This piece holds a two-finger gripper's servo and fixed pivots on a rover's deck. Datum: middle of the deck's rear edge, top face; x right, y forward, z up, mm.

- Servo: body 20 x 40 centred at (−12.75, 256), coming up from below, flange top at z 0. M3 screws at x −17.75 and −7.75, y 232 and 280, heads 5.6 across.
- Deck: M3 screws at (17.75, 232) and (17.75, 280); front edge y 295.
- Pivots: brass sleeves, 3.96 diameter with a 4.8 countersunk foot at z 5.4. Links at (±4.5, 286), a geared crank at (12.75, 266). All need a face at z 10.4. The crank's teeth hang to z 7.8, outside an 8.5 radius.
- Camera foot: 31 wide, front face at y 220.8; it must not turn.

Each link pulls forward with up to 50 N at z 13.1. Indoor use; one a year.

The link pull decides this part. It acts 8.1 mm above a 5 mm plate, on bosses of 7.8 mm, which all but touch the servo's screw heads. Alone, a boss would see 50 x 8.1 x 3.9 / 151 = 10 MPa across its layers, where a print is weakest. A T-shaped rib, with an 18 x 7 mm bar and an 8 x 10 mm stem, ties both bosses together and into the plate. It stops 0.4 mm below their tops, so the links don't rub.

I print it in PLA on its flat underside, bosses up. The crank's boss has room, so it is 13.6 mm across. The sleeves enter from below into reamed 4 mm seats, where a cone stops the foot at its height. Each pivot's screw tightens on the sleeve's own upper end, so it can't pull the foot home: the sleeves must be bonded in with epoxy, and it must set before the screws go in.

The rear edge at y 221 stands 0.2 mm from the camera's foot and blocks its turning. The servo opening leaves only 1.5 mm on the left; the bolted servo bridges it.

The part in FreeCAD (millimetres):

```python
"""Gripper base."""

import FreeCAD as App
import Part
from FreeCAD import Vector

M3_CLEAR = 3.4
SIDES = (-1, 1)
GEAR_MODULE = 1.5
GEAR_TEETH = 17
CRANK_X, CRANK_Y = GEAR_MODULE * GEAR_TEETH / 2, 266
LINK_X = 4.5
LINK_Y = 286
EYE_D = 6.8
BASE_W, BASE_Y, BASE_T, BASE_NOSE_W, BASE_NOSE_L, LINK_BOSS_D = 49, (221, 293), 5, 24, 7, 7.8
FINGER_Z = BASE_T + 0.4
FINGER_T = 5
PIVOT_Z, PIVOT_PLAY = FINGER_Z + FINGER_T, 0.2
RIB_BAR, RIB_BAR_Y, RIB_STEM, RIB_STEM_Y = (18, 7), LINK_Y + 2, (8, 10), LINK_Y - 3
RIB_CORNER, RIB_TOP = 2, PIVOT_Z - 2 * PIVOT_PLAY
PIVOT_HOLE_D = 4
LEAD_IN = 0.3
SLEEVE_FOOT_D = 4.8
SLEEVE_LAND = 0.3
SEAT_D = 5
SERVO_W = 20
SERVO_L = 40
SERVO_NOSE = 10
SERVO_HOLES, SERVO_Y = (10, 48), CRANK_Y + SERVO_NOSE - SERVO_L / 2
SERVO_BOLTS = [(-CRANK_X + i * SERVO_HOLES[0] / 2, SERVO_Y + j * SERVO_HOLES[1] / 2) for i in SIDES for j in SIDES]
BASE_BOLTS = [(CRANK_X + SERVO_HOLES[0] / 2, SERVO_Y + j * SERVO_HOLES[1] / 2) for j in SIDES]


def span(size, middle=0):
    return middle - size / 2, middle + size / 2


def block(x, y, z):
    """A box between the given limits."""
    return Part.makeBox(x[1] - x[0], y[1] - y[0], z[1] - z[0], Vector(x[0], y[0], z[0]))


def rod(diameter, z, at=((0, 0),)):
    """Upright cylinders between two heights."""
    return [Part.makeCylinder(diameter / 2, z[1] - z[0], Vector(x, y, z[0])) for x, y in at]


def round_corners(body, radius):
    """Fillet the upright edges of a plate."""
    return body.makeFillet(radius, [e for e in body.Edges if e.BoundBox.ZLength > 1])


def slab(size, corner, z, at=(0, 0)):
    """A plate with round corners."""
    return round_corners(block(span(size[0], at[0]), span(size[1], at[1]), z), corner)


def turned(profile):
    """A body of revolution about z through (radius, z) points."""
    points = [Vector(r, 0, z) for r, z in profile]
    section = Part.Face(Part.makePolygon(points + points[:1]))
    return section.revolve(Vector(0, 0, 0), Vector(0, 0, 1), 360)


BASE_PIVOTS = [(-LINK_X, LINK_Y), (LINK_X, LINK_Y), (CRANK_X, CRANK_Y)]


def bore(profile, spots):
    """Holes of a (radius, z) profile."""
    tool = turned([(0, profile[0][1]), *profile, (0, profile[-1][1])])
    return [tool.translated(Vector(x, y, 0)) for x, y in spots]


def sleeve_seats(spots, foot):
    """Reamed seats that take a sleeve from below, its foot at the given height."""
    radius, cone = PIVOT_HOLE_D / 2, foot + SLEEVE_LAND + (SLEEVE_FOOT_D - PIVOT_HOLE_D) / 2
    return bore([(SEAT_D / 2, 0), (SEAT_D / 2, cone - SEAT_D / 2 + radius), (radius, cone), (radius, foot + FINGER_T)],
                spots)


rear, front, half = *BASE_Y, BASE_W / 2
corners = [(-half, rear), (half, rear), (half, front - BASE_NOSE_L), (BASE_NOSE_W / 2, front),
           (-BASE_NOSE_W / 2, front), (-half, front - BASE_NOSE_L), (-half, rear)]
outline = Part.Face(Part.makePolygon([Vector(x, y, 0) for x, y in corners]))
base = round_corners(outline.extrude(Vector(0, 0, BASE_T)), 5)

window_x, window_y = span(SERVO_W + 0.5, -CRANK_X), span(SERVO_L + 0.5, SERVO_Y)
base = base.cut(block(window_x, window_y, (0, BASE_T)))
window_edges = [e for e in base.Edges
                if abs(e.CenterOfMass.z) < 0.01
                and window_x[0] - 0.01 < e.CenterOfMass.x < window_x[1] + 0.01
                and window_y[0] - 0.01 < e.CenterOfMass.y < window_y[1] + 0.01]
base = base.makeChamfer(LEAD_IN, window_edges)

base = base.multiFuse([
    *rod(LINK_BOSS_D, (0, PIVOT_Z), BASE_PIVOTS[:2]),
    slab(RIB_BAR, RIB_CORNER, (0, RIB_TOP), (0, RIB_BAR_Y)),
    slab(RIB_STEM, RIB_CORNER, (0, RIB_TOP), (0, RIB_STEM_Y)),
    *rod(2 * EYE_D, (0, PIVOT_Z), BASE_PIVOTS[2:]),
]).removeSplitter()

for hole in rod(M3_CLEAR, (0, BASE_T), SERVO_BOLTS + BASE_BOLTS) + sleeve_seats(BASE_PIVOTS, FINGER_Z):
    base = base.cut(hole)

result = base.removeSplitter()
Part.show(result)
```
